- Turns a robot's steering link. A servo drives it through a spring-loaded cam that gives way to blows. Four a year.
- Datum: the crank's underside, on its pivot.
- Pivot: a fixed 5 mm steel post, with 45.8 mm free above the datum. It stands on a fixed 9 mm boss, whose top lies 0.3 below the datum.
- Steering link: 3 mm plate on a 3 mm pin, 25 mm from the pivot, its underside at 3.3; the pin's clip lies just below the datum. Up to 60 N sideways.
- Swing: 31 degrees each way; at 32, fixed stops meet the arm's flanks 4 to 14 mm from the pivot. Their tops lie at 2.7.
- Servo's arm: 21 mm across, 9.25 mm bore. It has two opposite ridges pointing down, in line with the steering arm when seated, lowest at 5.5 and rising 0.12 mm per degree for 72 degrees each way.
- A 75 N spring presses it down. The spring's collar is held by a 7 mm DIN 6799 clip at 42.
- Stones and dust; the cam is greased.

Arm, cam and tube in one piece leave no joint to work loose, and helical valleys cost nothing extra in a nylon powder print. So it is PA12, tumbled to smooth the cam's flanks.

A 9 mm tube, 45.5 mm long, carries the servo's arm, spring and clip. Its bore is reamed to 5.03 mm over 10 mm at each end and relieved between, so two distant lands guide it without binding.

A 21 mm collar holds two valleys that match the ridges. A slot 1 mm wide along each valley's bottom makes the ridges bear on their flanks, not on their tips, so the arm seats without play.

The steering arm is only 3 mm thick at its eye, where link and clip need the room. Ribs above and below bring it to 7 mm nearer the pivot. Where the lower one ends, 4.5 mm from the eye's centre, 60 N bends a section 8.5 mm wide and 3 thick to about 7 MPa. The link pulls 3.3 mm above the section's middle, which adds about 10 MPa in twist. Both are low for PA12. The eye is reamed to 3.03 mm.

CAD program (CadQuery, mm):

```python
"""Bell crank. Steering arm and tube; the ridges of the servo's arm sit in the valleys of its collar. That arm, its cam and its spring are the saver."""

from math import cos, radians, sin, sqrt
import cadquery as cq

TYRE_D = 150
HUB_Z = TYRE_D / 2
GAP = 0.3  # side play between printed pieces
PIN_D = 3
REAMED_PLAY = 0.03
DIFF_Z = 95
STEER_ARM_T = 5
CHASSIS_Z = 122
ROD_BALL_H = 10
OUTER_BALL_Z = HUB_Z - (STEER_ARM_T + ROD_BALL_H) / 2
INNER_BALL_Z = OUTER_BALL_Z + DIFF_Z - HUB_Z
CRANK_ARM = 25
LINK_T = 3
CROSS_LINK_Z = INNER_BALL_Z - ROD_BALL_H / 2 - LINK_T
CRANK_Z = CROSS_LINK_Z - GAP - LINK_T
CRANK_POST_D, CRANK_POST_L = 5, CHASSIS_Z - CRANK_Z + GAP
CRANK_TUBE, CRANK_HUB_R, CRANK_LAND = 9, 5.5, 10
CRANK_TIP_R = 4
CRANK_RIB, CRANK_RIB_L = 2, 17  # above and below the crank's arm; the ribs end short of the steering link and its clip
SAVER_D = 21
CAM_Z = 5.5
CAM_RISE = 0.12
CAM_TURN = 72
SAVER_FLOOR = 16.5
SAVER_SPRING_L = 22
SAVER_COLLAR_T = 3.5


def rod(profile):
    """Revolves the outer profile of a turned piece, closed on its axis."""
    points = [(0, profile[0][1]), *profile, (0, profile[-1][1])]
    return cq.Workplane("XZ").polyline(points).close().revolve(360, (0, 0, 0), (0, 1, 0))


CAM_TOP = CAM_Z + CAM_RISE * CAM_TURN
SAVER_COLLAR_Z = SAVER_FLOOR + SAVER_SPRING_L
SAVER_CLIP_Z = SAVER_COLLAR_Z + SAVER_COLLAR_T
CRANK_L, CRANK_BORE, LINK_BORE = CRANK_POST_L - 2 * GAP, CRANK_POST_D + REAMED_PLAY, PIN_D + REAMED_PLAY


def saver_ridge():
    """One of the cam's two ridges, on +y; its flanks are helical."""
    inside, outside = CRANK_TUBE / 2 - 1, SAVER_D / 2 + 1
    sections = []
    for angle in range(-CAM_TURN, CAM_TURN + 1, 12):
        flank = CAM_Z + CAM_RISE * abs(angle)
        corners = [(inside, flank), (outside, flank), (outside, CAM_TOP + 1), (inside, CAM_TOP + 1)]
        points = [cq.Vector(-u * sin(radians(angle)), u * cos(radians(angle)), z) for u, z in corners]
        sections.append(cq.Wire.makePolygon(points, close=True))
    return cq.Workplane(obj=cq.Solid.makeLoft(sections, True))


clip, r, ridge = SAVER_CLIP_Z, CRANK_TUBE / 2, saver_ridge()
low, high, end, tip = -CRANK_RIB, LINK_T + CRANK_RIB, -CRANK_RIB_L, -CRANK_ARM - 5

# A flat arm along -y, its sides tangent to the hub and the tip
ny = -(CRANK_HUB_R - CRANK_TIP_R) / CRANK_ARM
nx = sqrt(1 - ny**2)
arm = (
    cq.Workplane("XY", origin=(0, 0, low))
    .moveTo(CRANK_HUB_R * nx, CRANK_HUB_R * ny)
    .threePointArc((0, CRANK_HUB_R), (-CRANK_HUB_R * nx, CRANK_HUB_R * ny))
    .lineTo(-CRANK_TIP_R * nx, -CRANK_ARM + CRANK_TIP_R * ny)
    .threePointArc((0, -CRANK_ARM - CRANK_TIP_R), (CRANK_TIP_R * nx, -CRANK_ARM + CRANK_TIP_R * ny))
    .close()
    .extrude(high - low)
    .cut(cq.Workplane("XY").center(0, -CRANK_ARM).circle(LINK_BORE / 2).extrude(100, both=True))
)
side = (
    cq.Workplane("YZ")
    .polyline([(7, 0), (7, high), (end + 3, high), (end, LINK_T), (tip, LINK_T), (tip, 0), (end - 3.5, 0), (end, low), (-7, low), (-5, 0)])
    .close()
    .extrude(SAVER_D, both=True)
    .edges(cq.selectors.NearestToPointSelector((0, end, LINK_T)))
    .fillet(3)
    .edges(cq.selectors.NearestToPointSelector((0, end - 3.5, 0)))
    .fillet(3)
)
arm = arm.intersect(side)

crank = rod([(CRANK_HUB_R, LINK_T), (SAVER_D / 2, LINK_T + 1.5), (SAVER_D / 2, CAM_TOP)])
crank = crank.cut(ridge).cut(ridge.rotate((0, 0, 0), (0, 0, 1), 180))
crank = crank.cut(
    cq.Workplane("XY", origin=(0, 0, CAM_Z - 0.5)).box(1, 2 * SAVER_D, CAM_TOP - CAM_Z + 0.5, centered=(True, True, False))
)  # the ridges bear on their flanks, not on their tips
tube = rod([(r, 0), (r, clip), (3.5, clip), (3.5, clip + 0.95), (r, clip + 0.95), (r, CRANK_L - 0.5), (r - 0.5, CRANK_L)])
crank = (
    crank.union(tube)
    .union(arm)
    .cut(cq.Workplane("XY").circle(CRANK_BORE / 2).extrude(100, both=True))
    .cut(cq.Workplane("XY", origin=(0, 0, CRANK_LAND)).circle((CRANK_POST_D + 0.4) / 2).extrude(CRANK_L - 2 * CRANK_LAND))
    .faces(">Z")
    .edges(cq.selectors.RadiusNthSelector(0))
    .chamfer(0.3)
)

result = crank
```
